- Takes a servo's torque and drives a ring gear, 5:1: 3.2 N m at peak, 1,000 rpm.
- Datum: shaft axis; z = 0 on the platform's mounting face, plus toward the gear.
- Motor shaft: 8 mm h6, from z -33 to -8.
- Clamp collar: bore 11, z -27 to -19. Its 1.5 mm pin points inward at z -24.5, tip 4.5 mm from the axis.
- Ball bearings, bore 12, 8 wide, inner rings pressed on: z -17 to -9 and z -4.5 to 3.5, with a loose spacer between. Circlip 12 x 1 at z -18 to -17.
- Ring gear: 120 teeth, normal module 0.5, 20°, left-hand helix 16.26°, shift -0.8, z 4 to 12, axis 37.5 mm away. Mesh load 513 N.
- Room round the teeth: 19 mm across, to z 13.
- The shop can't grind teeth; nitriding can go out.
- Yearly need: 1,200.

Making coupling, journal and pinion in one piece keeps the teeth true to the bearings. The material is 42CrMo4 at 30 HRC, turned, ground, then hobbed on its ground journal and slit. It is not quenched again, since the teeth couldn't be corrected afterwards; they are nitrided.

The pinion has 24 right-hand teeth, 9 mm wide. A shift of +0.8 suits the gear's -0.8 and puts the roots at 12.05 mm, above the 12.01 mm journal, so the hob runs out freely. The teeth's end face is the front bearing's shoulder, with a relief for the grinding wheel.

The motor end is a collet with four 1 mm slots. It is 10.99 mm outside, necked to 10 mm over the last 3 mm, so the fingers give at their roots and the collar squeezes their free ends. A 1.7 mm hole across one slot takes the pin. Behind the collet the bore opens to 8.2 mm, because the rear bearing's press fit would tighten it on the motor's shaft.

The model, in FreeCAD:

```python
"""Input shaft. In one piece: a collet for the motor's shaft, the journal, and the pinion, whose teeth are the front bearing's shoulder."""

import math
import FreeCAD as App
import Part
from FreeCAD import Vector

FINE_EDGE = 0.15
LEAD_IN = 0.5  # chamfer at the tips of the teeth
CENTRES = 37.5
MODULE = 0.5  # normal module
PINION_TEETH, GEAR_TEETH = 24, 120
PRESSURE_ANGLE = 20
SHIFT = 0.8  # plus on the pinion, whose roots so clear its journal, and minus on the ring gear
HELIX = math.degrees(math.acos(MODULE * (PINION_TEETH + GEAR_TEETH) / (2 * CENTRES)))  # pinion right, ring gear left
BACKLASH = 0.004  # off each wheel's teeth: 0.9 arcmin at the ring gear
RATIO = GEAR_TEETH / PINION_TEETH
PINION_PITCH_D = 2 * CENTRES / (1 + RATIO)
PINION_TIP_D = PINION_PITCH_D + 2 * MODULE * (1 + SHIFT)
MESH_Z = 8
PINION_FACE = 9
PINION_Z0, PINION_Z1 = MESH_Z - PINION_FACE / 2, MESH_Z + PINION_FACE / 2
MOTOR_SHAFT_D = 8
BEARING_BORE = 12
JOURNAL_D = BEARING_BORE + 0.01  # k5; with the tight fit of the front bearing's outer ring, it takes about 0.009 of that bearing's 0.018 of C3 clearance
REAR_BEARING_Z = -17
CIRCLIP_T, CIRCLIP_GROOVE_D, CIRCLIP_GROOVE_W = 1, 11.5, 1.1  # DIN 471 12 x 1
GROOVE_Z0 = REAR_BEARING_Z - CIRCLIP_T  # the circlip bears on this wall
GROOVE_Z1 = GROOVE_Z0 + CIRCLIP_GROOVE_W
SHAFT_Z0, COLLET_D, COLLET_SLOT_W = -27, 11, 1
COLLET_PLAY, SHOULDER_Z = 0.01, -19  # g6 in the collar; the slots end at the shoulder
COLLET_NECK_D, COLLET_NECK_W = 10, 3  # the collar clears the fingers' roots, and they give there
SHAFT_BORE_Z, SHAFT_DRILLED_Z = -7, -6  # for a motor shaft 25 long; H7 in the collet
UNDERCUT_D, UNDERCUT_RAMP = 8.2, 0.4  # behind the collet, where the rear bearing's press fit closes the bore
RELIEF_D, RELIEF_W = 11.6, 0.9  # run-out for the wheel beside the teeth
PIN_Z, PIN_ANGLE, PIN_ROOM_D = -24.5, 180, 1.7  # its tip stands in a hole across one slot of the collet


def polar(r, angle):
    return Vector(r * math.cos(math.radians(angle)), r * math.sin(math.radians(angle)), 0)


def evenly(count, start=0):
    return [start + 360 * k / count for k in range(count)]


def turned(*corners):
    """A turned piece, from the corners (radius, height) of its half section."""
    points = [Vector(r, 0, z) for r, z in corners]
    section = Part.Face(Part.makePolygon(points + points[:1]))
    return section.revolve(Vector(0, 0, 0), Vector(0, 0, 1), 360)


def spline(points):
    curve = Part.BSplineCurve()
    curve.interpolate(points)
    return curve.toShape()


def helical_teeth(teeth, face, hand, shift):
    """An involute wheel from z = 0 to face, with a tooth on +x at half height; hand is 1 for right, -1 for left."""
    helix = math.radians(HELIX)
    pitch_r = MODULE * teeth / (2 * math.cos(helix))
    pressure = math.atan(math.tan(math.radians(PRESSURE_ANGLE)) / math.cos(helix))
    base_r, root_r, tip_r = pitch_r * math.cos(pressure), pitch_r + (shift - 1.25) * MODULE, pitch_r + (shift + 1) * MODULE
    thickness = (math.pi / 2 + 2 * shift * math.tan(math.radians(PRESSURE_ANGLE))) * MODULE / math.cos(helix) - BACKLASH
    twist = hand * math.degrees(face * math.tan(helix) / pitch_r)

    def half_tooth(r):
        roll = math.acos(min(base_r / r, 1))
        return math.degrees(thickness / (2 * pitch_r) + math.tan(pressure) - pressure - math.tan(roll) + roll)

    foot_r = root_r + 0.25 * MODULE  # below it the root is round
    radii = [foot_r + (tip_r - foot_r) * k / 6 for k in range(7)]
    edges = []
    for middle in evenly(teeth, -twist / 2):
        rising = [polar(r, middle - half_tooth(r)) for r in radii]
        falling = [polar(r, middle + half_tooth(r)) for r in reversed(radii)]
        next_foot = polar(foot_r, middle + 360 / teeth - half_tooth(foot_r))
        edges += [
            spline(rising),
            Part.Arc(rising[-1], polar(tip_r, middle), falling[0]).toShape(),
            spline(falling),
            Part.Arc(falling[-1], polar(root_r, middle + 180 / teeth), next_foot).toShape(),
        ]

    # Sweep up the axis, with a helix to turn the section
    axis = Part.Wire(Part.makeLine(Vector(0, 0, 0), Vector(0, 0, face)))
    guide = Part.Wire(Part.makeHelix(face * 360 / abs(twist), face, 1, 0, twist < 0))
    sweep = Part.BRepOffsetAPI.MakePipeShell(axis)
    sweep.setAuxiliarySpine(guide, True, 0)
    sweep.add(Part.Wire(edges))
    sweep.build()
    sweep.makeSolid()
    return sweep.shape()


pinion = helical_teeth(PINION_TEETH, PINION_FACE, 1, SHIFT).translated(Vector(0, 0, PINION_Z0))
# The teeth are chamfered where they enter the mesh
tip = PINION_TIP_D / 2
pinion = pinion.cut(turned((tip - LEAD_IN, PINION_Z1), (tip + LEAD_IN, PINION_Z1 - 2 * LEAD_IN), (tip + LEAD_IN, PINION_Z1)))

collet, neck_z, seat, relief_z = (COLLET_D - COLLET_PLAY) / 2, SHOULDER_Z - COLLET_NECK_W, JOURNAL_D / 2, PINION_Z0 - RELIEF_W
shaft = turned(
    (0, SHAFT_Z0), (collet - FINE_EDGE, SHAFT_Z0), (collet, SHAFT_Z0 + FINE_EDGE), (collet, neck_z),
    (COLLET_NECK_D / 2, neck_z), (COLLET_NECK_D / 2, SHOULDER_Z),
    (seat - FINE_EDGE, SHOULDER_Z), (seat, SHOULDER_Z + FINE_EDGE), (seat, GROOVE_Z0),
    (CIRCLIP_GROOVE_D / 2, GROOVE_Z0), (CIRCLIP_GROOVE_D / 2, GROOVE_Z1), (seat, GROOVE_Z1),
    (seat, relief_z), (RELIEF_D / 2, relief_z), (RELIEF_D / 2, PINION_Z0), (0, PINION_Z0))
shaft = shaft.fuse(pinion)

bore_r = MOTOR_SHAFT_D / 2
bore = turned(
    (0, SHAFT_Z0), (bore_r + FINE_EDGE, SHAFT_Z0), (bore_r, SHAFT_Z0 + FINE_EDGE),
    (bore_r, SHOULDER_Z), (UNDERCUT_D / 2, SHOULDER_Z + UNDERCUT_RAMP), (UNDERCUT_D / 2, SHAFT_BORE_Z),
    (bore_r - 0.1, SHAFT_BORE_Z), (bore_r - 0.1, SHAFT_DRILLED_Z), (0, SHAFT_DRILLED_Z))
shaft = shaft.cut(bore)

slot_h = SHOULDER_Z - SHAFT_Z0
shaft = shaft.cut(Part.makeBox(2 * COLLET_D, COLLET_SLOT_W, slot_h, Vector(-COLLET_D, -COLLET_SLOT_W / 2, SHAFT_Z0)))
shaft = shaft.cut(Part.makeBox(COLLET_SLOT_W, 2 * COLLET_D, slot_h, Vector(-COLLET_SLOT_W / 2, -COLLET_D, SHAFT_Z0)))
shaft = shaft.cut(Part.makeCylinder(PIN_ROOM_D / 2, COLLET_D / 2, Vector(0, 0, PIN_Z), polar(1, PIN_ANGLE)))

result = shaft
Part.show(result)
```
